Two arms reach back from a lift's carriage and carry a chain conveyor with a magazine of 100 kg. This is the left one.

Datum: y from the carriage's rear face, z from the top of the chain.

- Carriage: M8 screws come through it at z = -22, -85 and -145.
- Front axle: 12 mm, in a 12 x 28 x 8 ball bearing at y 45, z -28.5, fitted from the outer side.
- Rear axle's sliding plate: on the inner side, two M6 screws at y 385.5 and 407.5, z -28.5.
- Rear axle: passes behind the arm's end in a 16 mm sleeve, z -28.5, and slides between y 433.5 and 443.5.
- Chain's slide strip, outer side: M5 screws at y 95, 170, 310 and 385, z -15.
- Cross tie: M8 screw at y 338, z -62.
- Sensors, inner side: M3 screws at y 18 and 30, z -42; y 347 and 359, z -32.
- Load: 490 N, at worst centred on y 325.
- Room: z -3 to -175. Weight counts, as it is lifted.
- 100 a year.

All the interfaces lie in one upright plane, so the arm is a plate: 15 mm 6061, laser-cut, with only the bearing seat and the root edge milled, in one set-up. The M8 holes in that edge are drilled and tapped in a second. Anodising protects it.

The details set the thickness. The 8 mm bearing seat leaves a 7 mm shoulder, and the M8 threads in the root edge keep 3.5 mm of metal on each side.

The root is 157 mm high, because the moment there is 490 × 0.325 = 159 N m. Pivoting on the lower edge, the top screw takes about 850 N. Toward the tip the lower edge rises, which saves weight.

A window lightens the middle. If the 56 mm limb above it takes all the shear, its bending is 490 × 67.5 / 7840 = 4 MPa.

The arm ends at y 419, just past the sliding plate's screws, and its top stays 6 mm below the magazine.

CAD program (CadQuery, mm):

```python
"""Arm left. The carriage's rear face lies at y = 327 and the top of the chain at z = 0; the outer side is x = 70, and looks toward -x."""

import cadquery as cq


def about(middle, *offsets):
    return sorted(middle + side * offset for offset in offsets for side in (-1, 1))


PITCH = {2.5: 0.45, 3: 0.5, 4: 0.7, 5: 0.8, 6: 1, 8: 1.25, 10: 1.5, 16: 2}
CLEAR = {2.5: 2.9, 3: 3.4, 4: 4.5, 5: 5.5, 6: 6.6, 8: 9, 10: 11}
BEARINGS = {"624": (4, 6.9, 13, 5), "6000": (10, 15.1, 26, 8), "6001": (12, 17.1, 28, 8), "6203": (17, 24.4, 40, 12), "7203": (17, 24.4, 40, 12)}  # bore, inner ring, outside, width
PRESS, LEAD_IN = 0.012, 0.5  # bearing seats are N7
BASE_Z = 97
TUBE = 40
DECK_Z, TOP_Z = BASE_Z + TUBE, 1045
EXCHANGE_Z = 330
RAIL_Y = 378
WALL_DATUM = 34
MAGAZINE_Y = RAIL_Y - WALL_DATUM
LIFT_Y = 282
LIFT_STROKE = 550
OVERTRAVEL = 5
LIFT_PLATE = 15
LOW_BUFFER = 10
HIGH_BUFFER = 60
CARRIAGE_Y = LIFT_Y + 30
CARRIAGE_T = 15
CARRIAGE_BACK = CARRIAGE_Y + CARRIAGE_T
CARRIAGE_Z = (DECK_Z + LIFT_PLATE + LOW_BUFFER + OVERTRAVEL - EXCHANGE_Z, TOP_Z - HIGH_BUFFER - EXCHANGE_Z - LIFT_STROKE)
ARM_X, ARM_T, ARM_TOP, ARM_END = 70, 15, -6, 746
ARM_SCREW_Z = (-22, -85, -145)
CHAIN_PITCH = 9.525
CHAIN_HEIGHT = 8.2
SPROCKET_R = 24.4
AXLE_Z = -SPROCKET_R - CHAIN_HEIGHT / 2
AXLE_Y = (372, 372 + 41 * CHAIN_PITCH)
TAKE_UP_SCREWS = (-50, -28)
DECK_MID = sum(AXLE_Y) / 2
WEAR_SCREWS = [(y, -15) for y in about(DECK_MID, 70, 145)]
TIE_AT = (665, -62)
EYE_PITCH = 12
DECK_EYES = [(MAGAZINE_Y + 7, -42), (680, -32)]  # magazine seated (both lenses under its base), magazine entering


def side_plane(x):
    """Sketches in (y, z), and extrudes toward +x."""
    return cq.Workplane("YZ", origin=(x, 0, 0))


def tap(point, size, depth):
    """A blind tapped hole: the thread, and the tap drill three pitches deeper, with its point."""
    core, floor = size - PITCH[size], depth + 3 * PITCH[size]
    return (
        cq.Workplane("XY", origin=point)
        .polyline([(0, 0), (size / 2, 0), (size / 2, depth), (core / 2, depth), (core / 2, floor), (0, floor + 0.3 * core)])
        .close()
        .revolve(360, (0, 0, 0), (0, 1, 0))
    )


def bore_seat(point, d, depth):
    """A bored seat with its lead-in."""
    return (
        cq.Workplane("XY", origin=point)
        .polyline([(0, 0), (0, d / 2 + LEAD_IN), (LEAD_IN, d / 2), (depth, d / 2), (depth, 0)])
        .close()
        .revolve(360, (0, 0, 0), (1, 0, 0))
    )


TAKE_UP_SPOTS = [(AXLE_Y[1] + y, AXLE_Z) for y in TAKE_UP_SCREWS]


def arm(x):
    """Carries a bearing of the front axle, seated from its outer face at x, and a take-up plate for the rear one."""
    _, _, outside, width = BEARINGS["6001"]
    window = (
        side_plane(x)
        .polyline([(385, -135), (520, -97), (520, -62), (385, -62)])
        .close()
        .extrude(ARM_T)
        .edges("|X")
        .fillet(10)
    )
    part = (
        side_plane(x)
        .polyline([(CARRIAGE_BACK, CARRIAGE_Z[0]), (400, CARRIAGE_Z[0]), (ARM_END, -65), (ARM_END, ARM_TOP), (CARRIAGE_BACK, ARM_TOP)])
        .close()
        .extrude(ARM_T)
        .edges("|X").edges("<Z").edges(">Y").fillet(20)
        .edges("|X").edges(">Y").fillet(10)
        .cut(window)
        .pushPoints([(AXLE_Y[0], AXLE_Z)]).circle((outside - 5) / 2).cutBlind(ARM_T)
        .pushPoints(TAKE_UP_SPOTS).circle(6 / 2).cutBlind(ARM_T)
        .pushPoints(WEAR_SCREWS).circle(5 / 2).cutBlind(ARM_T)
        .pushPoints([TIE_AT]).circle(CLEAR[8] / 2).cutBlind(ARM_T)
        .cut(bore_seat((x, AXLE_Y[0], AXLE_Z), outside - PRESS, width))
    )
    for z in ARM_SCREW_Z:
        part = part.cut(tap((x + ARM_T / 2, CARRIAGE_BACK, z), 8, 18))
    return part


result = (
    arm(ARM_X)
    .pushPoints([(y, z) for middle, z in DECK_EYES for y in about(middle, EYE_PITCH / 2)])
    .circle(CLEAR[3] / 2)
    .cutBlind(ARM_T)
)
```
